Design the cover that keeps sand and water out of a drone's charging socket. The socket opens downward in the belly. Datum: the centre of its mouth, at the level of the belly.

1. The socket's shell is 8.94 x 3.26 mm and stands 1 mm out of the belly. Its mouth is 8.34 x 2.56 mm.
2. A contact tongue, 6.69 x 0.7 mm, begins 1.75 mm inside the mouth and must not be touched hard.
3. The cover must stay on the aircraft when open. A peg just under 2 mm across stands 19 mm aft of the datum, and a plate 1 mm below the belly covers it from 16 mm aft.
4. The edge of another plate lies 6.5 mm forward of the datum.
5. Wet fingers must be able to pull it open, and it swings down by 90 degrees.
6. Salt water and sun; 50,000 a year.

One piece has to seal, bend and stay attached, so it is silicone, pressed in a mould.

The plug is 8.54 x 2.76 mm, 0.1 mm larger than the mouth on each side, and grips by that squeeze. It is 2.5 mm long and so reaches 0.75 mm past the tongue's tip. A slot of 6.9 x 1.1 mm through its middle makes room for the tongue; its round ends overlap the tongue's corners by about 0.02 mm as moulded, and by about 0.12 mm once the mouth has pressed the plug's wall in by 0.1 mm. That squeezes the 0.83 mm wall by 15% there: with soft silicone of 2 MPa and some 0.3 mm² of contact, about 0.1 N a corner, which is no hard touch.

Because the socket stands proud, a rim 1 mm thick surrounds its shell with 0.2 mm to spare and fills the step to the belly. The cap below it is 12 x 6 mm and 1 mm thick.

A fin 7 mm wide reaches 2.6 mm below the cap, for wet fingers.

The strap is 4 mm wide and 1 mm thick, which fits the space over the plate. It ends in a 6 mm eye with a 2 mm hole for the peg.

The model, in CadQuery:

```python
"""USB cover. Silicone plug for the USB-C mouth, with a fin to pull it by and a strap that keeps it."""

import cadquery as cq

DRAFT = 0.02  # lean of faces along a mould's pull, 1.15 degrees
FOAM_GAP = 1
STRAP_W = 4
STRAP_PEG_Y = 42.5
STRAP_PEG_D = 2
STRAP_EYE_D = 6
USB_Y = 23.5
USB_W = 8.94
USB_H = 3.26
USB_PLUG_L = 2.5
USB_PROUD = 1


def rounded(w, l, h, r, z=0):
    """A block w x l with rounded corners, h down from z."""
    return cq.Workplane(origin=(0, 0, z)).rect(w, l).extrude(-h).edges("|Z").fillet(r)


def pad(w, l, z0, z1, r, at=(0, 0), lean=-DRAFT):
    """A block w x l at z0, which grows by lean a side for each millimetre toward z1."""
    grow = lean * abs(z1 - z0)
    start = cq.Sketch().rect(w, l).vertices().fillet(r)
    end = cq.Sketch().rect(w + 2 * grow, l + 2 * grow).vertices().fillet(r + grow)
    return (
        cq.Workplane("XY", origin=(at[0], at[1], z0))
        .placeSketch(start, end.moved(cq.Location(cq.Vector(0, 0, z1 - z0))))
        .loft(ruled=True)
    )


eye = STRAP_PEG_Y - USB_Y
strap = (
    cq.Workplane()
    .rect(STRAP_W, eye, centered=(True, False))
    .extrude(-FOAM_GAP)
    .union(cq.Workplane(origin=(0, eye, 0)).circle(STRAP_EYE_D / 2).extrude(-FOAM_GAP))
    .cut(cq.Workplane(origin=(0, eye, 0)).circle(STRAP_PEG_D / 2).extrude(-FOAM_GAP))
)
plug = (
    cq.Workplane(origin=(0, 0, -USB_PROUD))
    .slot2D(8.54, 2.76)
    .slot2D(6.9, 1.1)
    .extrude(USB_PLUG_L)
)
cover = (
    rounded(12, 6, FOAM_GAP, 2.5)
    .union(strap)
    .cut(rounded(USB_W + 0.4, USB_H + 0.4, FOAM_GAP, 1.7))  # a rim round the socket's mouth
    .union(rounded(12, 6, FOAM_GAP, 2.5, -USB_PROUD))
    .union(pad(7, 1.4, -USB_PROUD - 0.5, -USB_PROUD - 3.6, 0.6, (0, -1.6)))
    .union(plug)
)

result = cover
```
